This housing carries the right drive arm of a floor robot and keeps the tyre's dirt off the electronics. Datum: floor under the robot's centre; x left, y rearward, z up (mm).
- Tyre 62 × 16, centre (−115, 10, 31) at its highest; it drops 17.
- Arm pivot: steel pin 3 × 32 along x at y −50, z 24, from x −80.5 to −112.5, fitted from inboard; a knurl at its inboard end, 0.2 larger, holds it.
- Arm spring, 6 in diameter, 9.5 N: hook at (−89, 40, 59), fitted from above.
- Upper stop: the arm's ear comes up to z 42.2 at x −94, y 30, with up to 12 N.
- Motor, 24.4 in diameter, sticks out inboard at y −32, z 40 and swings with the arm.
- Microswitch: two 2 mm holes 6.5 apart along x, about (−100, −39.7); its upper face at z 61.2. Its lead leaves forward at x −117, z 58.
- Chassis: floor at z 14; 6 mm screw bosses, tops at z 23, at (−101, −63), (−106, 50.5), (−115, −30).
- Leads pass outside at x −130.5, above z 53.
- Deck overhead at z 65.5.
- 50,000 a year.

One ABS moulding can be both dirt shield and bearing bracket. Its walls are 1.8 mm; the roof's underside at z 63.5 clears the raised tyre by 1.5 mm.

The pivot pin is pressed through a boss in the inboard wall into a blind boss in the outboard one. The blind floor sets its depth, and the pin is supported at both ends. A 7.2 mm wide window in the roof lets the spring be laid in from above, into an eye with an open top on a 2 mm plate; the deck closes the window afterwards. A rib hanging from the roof is the upper stop.

The motor swings in an arch of 15 mm radius, 2.8 mm more than the can's. The arch leans by 4°, so the mould's halves form it without a slide. Two pegs locate the switch. Three hollow feet drop over the chassis bosses and locate the cover within 0.4 mm before it is screwed down. Two forks outside hold the leads.

CAD program (CadQuery, mm):

```python
"""Right wheel cover."""

import math
import cadquery as cq

WALL = 2
SKIN = 2.5  # thickness of the chassis floor
DRAFT = 0.7
SHUT_OFF = 4  # draft of notches and windows, in which the mould's halves shut on each other
CLEAR_D = 3.2
CUP_D, CUP_BORE = 10.4, 7  # hollow foot that takes a boss or a screw's head
PIN_D = 2  # the microswitch's holes, which the pegs enter
PIN_PRESS = 0.01  # the pivot pin holds by a knurl at its inboard end, 0.2 larger than the pin
LEAD_IN = 0.3
FLARE = 0.5


def tan(degrees):
    return math.tan(math.radians(degrees))


def polar(r, degrees, about=(0, 0)):
    return about[0] + r * math.cos(math.radians(degrees)), about[1] + r * math.sin(math.radians(degrees))


UNDER_Z = 11.5
FLOOR_Z = UNDER_Z + SKIN
MOUNT_Z = 23  # top of the chassis bosses under the cover
FINE, COARSE = 0.5, 0.6  # modules
PINION_TEETH = 10
CAN_D = 24.4
CASE_WALL = 1.8
AXLE_Y = 10
WHEEL_R = 31
ARM_X = 88
FIRST_TEETH, SECOND_TEETH, FINAL_TEETH = (38, 12), (50, 12), 46  # wheel and pinion of each cluster
TRAIN_ANGLES = (152, 188, 164)  # from the axle toward the motor
SECOND_AT = polar(COARSE * (FINAL_TEETH + SECOND_TEETH[1]) / 2, TRAIN_ANGLES[0])
FIRST_AT = polar(FINE * (SECOND_TEETH[0] + FIRST_TEETH[1]) / 2, TRAIN_ANGLES[1], SECOND_AT)
MOTOR_AT = polar(FINE * (FIRST_TEETH[0] + PINION_TEETH) / 2, TRAIN_ANGLES[2], FIRST_AT)
PIVOT_AT = (-60, -7)
PIVOT_D = 3
PIVOT_PIN = 32
PIVOT_PIN_X, PIVOT_BOSS_D = 80.5, 7  # the pin is pressed in from inboard, to the floor of a blind boss
PIVOT_Y, PIVOT_Z = AXLE_Y + PIVOT_AT[0], WHEEL_R + PIVOT_AT[1]
ARM_DROP = 16  # degrees
EAR_R = 2.8
EAR_REACH = 80
EAR_AT = (PIVOT_AT[0] + EAR_REACH, PIVOT_AT[1] + (FLOOR_Z + EAR_R - PIVOT_Z) / math.cos(math.radians(ARM_DROP)) + EAR_REACH * tan(ARM_DROP))
HORN_AT, HORN_R, EYE_D, HOOK_SLOT = (-46, 28), 3.4, 2.6, 1.3  # both of the eyes that take the spring's hooks are open at the top
BEAD_AT, BEAD_D = (-64.2, 27.8), 2.4  # tip of the arm's finger, which trips the switch
COVER_X, COVER_NECK_X, COVER_OUT_X = 82.7, 111, 127.5
COVER_FRONT, COVER_STEP, COVER_REAR, COVER_Z = -59, -26, 46.5, 65.3
COVER_UNDER = COVER_Z - CASE_WALL
COVER_FEET = [(101, -63), (106, 50.5), (115, -30)]
ARM_ANCHOR_Y = 40
ARM_SPRING_Z = WHEEL_R + HORN_AT[1]
SPRING_WINDOW = (85.4, 92.6, -42, 42.5)  # in the cover's roof; the shell's deck closes it
SWITCH_T, SWITCH_PITCH, SWITCH_TRIPS = 5.8, 6.5, 6.39  # 0.8 N trips it
OVERTRAVEL = 2.8
FINGER_TIP_Y = (BEAD_AT[0] - PIVOT_AT[0]) * math.cos(math.radians(ARM_DROP)) + (BEAD_AT[1] - PIVOT_AT[1]) * math.sin(math.radians(ARM_DROP))
SWITCH_AT, SWITCH_Z = (100, PIVOT_Y + FINGER_TIP_Y + BEAD_D / 2 + SWITCH_TRIPS - OVERTRAVEL), 55.4
SWITCH_NOTCH_X = 117
GUIDE_X, GUIDE_Y, GUIDE_W, GUIDE_Z = 130.5, (0, 34), 4, 53  # forks on the cover that carry the leads from the rear


def level(z, at=(0, 0)):
    """A workplane at this height."""
    return cq.Workplane("XY", origin=(at[0], at[1], z))


def block(x0, x1, y0, y1, z0, z1, draft=DRAFT):
    """A rectangle laid at z0 and extruded to z1; it shrinks on the way by the draft."""
    return level(z0, ((x0 + x1) / 2, (y0 + y1) / 2)).rect(x1 - x0, y1 - y0).extrude(z1 - z0, taper=draft)


def arch(y, z, r, spread, length):
    """A round head about this point, on sides that lean out by the spread down to z = 0, extruded along x."""
    lean = math.asin(spread / z)
    foot = r / math.cos(lean) + z * math.tan(lean)
    dy, dz = r * math.cos(lean), r * math.sin(lean)
    return (
        cq.Workplane("YZ")
        .moveTo(y - foot, 0)
        .lineTo(y + foot, 0)
        .lineTo(y + dy, z + dz)
        .threePointArc((y, z + r), (y - dy, z + dz))
        .close()
        .extrude(length)
    )


def cover_body(inset=0.0):
    x0, x1, x2 = COVER_X + inset, COVER_NECK_X - inset, COVER_OUT_X - inset
    y0, y1, y2 = COVER_FRONT + inset, COVER_STEP + inset, COVER_REAR - inset
    outline = (
        cq.Sketch()
        .polygon([(x0, y0), (x1, y0), (x1, y1), (x2, y1), (x2, y2), (x0, y2), (x0, y0)])
        .vertices()
        .fillet(4 - inset)
    )
    return (
        level(FLOOR_Z)
        .placeSketch(outline)
        .extrude(COVER_Z - inset - FLOOR_Z, taper=DRAFT)
        .faces(">Z")
        .edges()
        .chamfer(1.5 - inset / 2)
    )


def cover_lead_notch():
    y = COVER_STEP + 1.5
    return block(SWITCH_NOTCH_X - 3, SWITCH_NOTCH_X + 3, y - 4, y + 4, COVER_Z, SWITCH_Z + 1, SHUT_OFF)


def motor_arch():
    """The motor swings in it."""
    z = WHEEL_R + MOTOR_AT[1] - 1
    return arch(AXLE_Y + MOTOR_AT[0] + 2, z, CAN_D / 2 + 2.8, z * tan(SHUT_OFF), COVER_X + 3)


def spring_window():
    """The window in the roof."""
    x0, x1, y0, y1 = SPRING_WINDOW
    outline = cq.Sketch().rect(x1 - x0, y1 - y0).vertices().fillet(1)
    return level(COVER_Z, ((x0 + x1) / 2, (y0 + y1) / 2)).placeSketch(outline).extrude(COVER_UNDER - COVER_Z, taper=DRAFT)


def hook_slot():
    """The slot that opens the anchor's eye."""
    return block(ARM_X - 1, ARM_X + WALL + 1, ARM_ANCHOR_Y - 0.2, ARM_ANCHOR_Y + HOOK_SLOT + 0.2, COVER_UNDER, ARM_SPRING_Z, SHUT_OFF)


def pivot_bore():
    """A blind hole along x, with a lead-in at its mouth."""
    r, start, floor = (PIVOT_D - PIN_PRESS) / 2, PIVOT_PIN_X - FLARE, PIVOT_PIN_X + PIVOT_PIN
    return (
        level(PIVOT_Z, (0, PIVOT_Y))
        .polyline([(start, 0), (start, r + LEAD_IN + FLARE), (PIVOT_PIN_X + LEAD_IN, r), (floor, r), (floor, 0)])
        .close()
        .revolve(360, (0, 0, 0), (1, 0, 0))
    )


def make_left_wheel_cover():
    ear_y = AXLE_Y + EAR_AT[0]
    cover = cover_body()

    # hollow feet, open at the foot, with a screw hole in their top
    top = MOUNT_Z + WALL
    cover = (
        cover.union(level(FLOOR_Z).pushPoints(COVER_FEET).circle(CUP_D / 2).extrude(top - FLOOR_Z, taper=DRAFT))
        .cut(level(FLOOR_Z).pushPoints(COVER_FEET).circle(CUP_BORE / 2).extrude(MOUNT_Z - FLOOR_Z, taper=DRAFT))
        .cut(level(MOUNT_Z).pushPoints(COVER_FEET).circle(CLEAR_D / 2).extrude(WALL))
    )

    # lead guides
    for y in GUIDE_Y:
        cover = (
            cover.union(block(COVER_OUT_X - 1.5, GUIDE_X + GUIDE_W + 0.5, y - 1.2, y + 1.2, FLOOR_Z, COVER_Z - 2))
            .edges(cq.selectors.BoxSelector((COVER_OUT_X - 1, y - 2, 30), (COVER_OUT_X + 1, y + 2, 45)))
            .fillet(CASE_WALL / 2)
            .cut(block(GUIDE_X - GUIDE_W / 2, GUIDE_X + GUIDE_W / 2, y - 2, y + 2, COVER_Z, GUIDE_Z))
        )

    # pivot boss
    boss = arch(PIVOT_Y, PIVOT_Z, PIVOT_BOSS_D / 2, 0.5, COVER_OUT_X).intersect(
        block(PIVOT_PIN_X - 0.1, PIVOT_PIN_X + PIVOT_PIN + 1.3, COVER_FRONT, 0, FLOOR_Z, COVER_Z)
    )
    cover = cover.union(boss).cut(cover_body(CASE_WALL)).cut(motor_arch()).cut(cover_lead_notch())

    # upper stop
    cover = cover.union(block(ARM_X + 5, ARM_X + 7.4, ear_y - 2.5, COVER_REAR - 1.2, COVER_UNDER, WHEEL_R + EAR_AT[1] + EAR_R - 0.04))
    # the spring's anchor
    cover = cover.union(block(ARM_X, ARM_X + WALL, ARM_ANCHOR_Y - HORN_R - 0.05, COVER_REAR - 1.2, COVER_UNDER, ARM_SPRING_Z - 7))
    cover = cover.cut(spring_window()).cut(hook_slot())

    # seat and pegs of the microswitch
    seat_z = SWITCH_Z + SWITCH_T
    seat = level(seat_z, SWITCH_AT).rect(11, 3).extrude(COVER_UNDER - seat_z).edges("|Z").fillet(1)
    pegs = (
        level(SWITCH_Z + 1.5, SWITCH_AT)
        .pushPoints([(-SWITCH_PITCH / 2, 0), (SWITCH_PITCH / 2, 0)])
        .circle((PIN_D - 0.05) / 2)
        .extrude(SWITCH_T - 1.5)
    )
    cover = cover.union(seat).union(pegs)

    eye = (
        cq.Workplane("YZ", origin=(COVER_X - 1, ARM_ANCHOR_Y, ARM_SPRING_Z))
        .circle(EYE_D / 2)
        .extrude(ARM_X + WALL + 0.5 - (COVER_X - 1))
    )
    return cover.cut(pivot_bore()).cut(eye)


result = make_left_wheel_cover().mirror("YZ")
```
